- Carries a spray-nozzle hanger under a drone's rear arm, and lets it be turned up by hand through 100° when the arm folds.
- Datum: the arm's axis, at the clamp's mid-length; x along the arm, z up with the hanger down.
- It turns on a fixed steel sleeve, 44 mm across and 44 mm long. The sleeve has two 4 mm holes, 100° apart, at x = 0, and a 4.3 mm stop slot at x = 10.5.
- Catch: bought ball plunger M10 × 19, 6 mm ball, 57 to 104 N. Stop: M4 × 10 cap screw.
- Hanger: a hollow stem with a flange 43.4 × 28 mm, its top at z = −36, with 3.4 mm holes at x ±17, y ±6.
- The hanger's weight turns it with at most 0.35 N m.
- Spray and grit; 800 a year.

The ring, foot and side cheek share one cross-section, so the clamp is cut from a 6063-T6 extrusion and milled. The bore is 44.1 mm, a free running fit on the sleeve, inside a wall of about 3 mm, which thins to 2 mm at the floors of the cheek's grooves.

The foot reaches down to z = −36. That gives the plunger 14 mm of metal, some nine turns of M10. Its ball drops into the sleeve's holes at both ends of the swing. At the weakest spring it holds 57 N × 0.89 × 22 mm = 1.1 N m, three times the hanger's weight moment.

Beside it an M4 thread, counterbored from below, takes the stop screw that runs in the slot, so the ball does not have to act as the stop.

Four M3 threads hold the stem's flange. A lug at each end stands 0.3 mm off the flange; each has a 5 mm cross hole. Two grooves divide the cheek into three ribs.

The part in CadQuery (millimetres):

```python
"""Hanger clamp."""

import cadquery as cq

BOTH = (1, -1)
PITCH = {3: 0.5}
TUBE_D = 40
CLAMP_R = 25
CLAMP_FOOT = -36
LUG_HALF = 11
STEM_SCREWS = [(s * 17, t * 6) for s in BOTH for t in BOTH]
SWIVEL_HALF = 22
SLEEVE_D = 44
SWIVEL_PLUNGER_THREAD = 10
SWIVEL_SEAT = SLEEVE_D / 2 + 0.05
STOP_X = 10.5
STOP_SIZE = 4
STOP_LENGTH = 10
STOP_TIP = TUBE_D / 2 + 0.5
SWIVEL_CHEEK = [(0, 16), (-33, 12), (-33, -14), (0, -22)]  # at -Y, the side where the arm's fold hinge lies
SWIVEL_GROOVES, SWIVEL_GROOVE = (-9.5, 9.5), (12, CLAMP_R - 1)  # they leave three ribs of it: places; width and floor
SWIVEL_LUG_HALF, SWIVEL_LUG_END, SWIVEL_LUG_FOOT = 6, 36, -45  # the stem's head lies between two lugs
SWIVEL_LUG_TOP = -31
SWIVEL_LUG_R = 6.5
SWIVEL_LUG_BLEND = 4.1


def section():
    """A workplane across the clamp, at its -X end."""
    return cq.Workplane("YZ", origin=(-SWIVEL_HALF, 0, 0))


def drilled(points, d, depth):
    """Round tools that go up from the foot."""
    return cq.Workplane("XY", origin=(0, 0, CLAMP_FOOT)).pushPoints(points).circle(d / 2).extrude(depth)


# ring, cheek and foot
cheek = section().polyline(SWIVEL_CHEEK).close().extrude(2 * SWIVEL_HALF).edges("|X and <Y").fillet(3)
foot = (
    cq.Workplane("XY")
    .box(2 * SWIVEL_HALF, 2 * LUG_HALF, -CLAMP_FOOT)
    .translate((0, 0, CLAMP_FOOT / 2))
    .edges("|X and <Z")
    .fillet(1)
)
clamp = (
    section()
    .circle(CLAMP_R)
    .extrude(2 * SWIVEL_HALF)
    .union(cheek)
    .union(foot)
    .cut(section().circle(SWIVEL_SEAT).extrude(2 * SWIVEL_HALF))
)

# lugs, each with a root inside the foot
top = SWIVEL_LUG_TOP + SWIVEL_LUG_BLEND + 1
lug = (
    cq.Workplane("XZ", origin=(0, SWIVEL_LUG_HALF, 0))
    .moveTo(SWIVEL_HALF, CLAMP_FOOT + 1)
    .lineTo(SWIVEL_HALF - 1, top)
    .lineTo(SWIVEL_HALF, top)
    .lineTo(SWIVEL_HALF, SWIVEL_LUG_TOP + SWIVEL_LUG_BLEND)
    .tangentArcPoint((SWIVEL_HALF + SWIVEL_LUG_BLEND, SWIVEL_LUG_TOP), relative=False)
    .lineTo(SWIVEL_LUG_END - SWIVEL_LUG_R, SWIVEL_LUG_TOP)
    .tangentArcPoint((SWIVEL_LUG_END, SWIVEL_LUG_TOP - SWIVEL_LUG_R), relative=False)
    .lineTo(SWIVEL_LUG_END, SWIVEL_LUG_FOOT + SWIVEL_LUG_R)
    .tangentArcPoint((SWIVEL_LUG_END - SWIVEL_LUG_R, SWIVEL_LUG_FOOT), relative=False)
    .lineTo(SWIVEL_HALF, SWIVEL_LUG_FOOT)
    .close()
    .extrude(2 * SWIVEL_LUG_HALF)
)
clamp = clamp.union(lug).union(lug.mirror("YZ"))

# grooves in the cheek
width, floor = SWIVEL_GROOVE
for x in SWIVEL_GROOVES:
    clamp = clamp.cut(cq.Workplane("XY").box(width, 40 - floor, 40).translate((x, -(40 + floor) / 2, 0)))

# a blind tapped hole is drilled three pitches deeper than its thread
clamp = (
    clamp.cut(drilled([(STOP_X, 0)], 7.5, -CLAMP_FOOT - STOP_TIP - STOP_LENGTH))
    .cut(drilled(STEM_SCREWS, 3 - PITCH[3], 8 + 3 * PITCH[3]))
    .cut(drilled(STEM_SCREWS, 3, 8))
    .cut(drilled([(0, 0)], SWIVEL_PLUNGER_THREAD, 15))
    .cut(drilled([(STOP_X, 0)], STOP_SIZE, 15))
)

# eyes through the lugs
eyes = (
    cq.Workplane("XZ", origin=(0, SWIVEL_LUG_HALF, 0))
    .pushPoints([(s * 29, -38) for s in BOTH])
    .circle(5 / 2)
    .extrude(2 * SWIVEL_LUG_HALF)
)
result = clamp.cut(eyes)
```
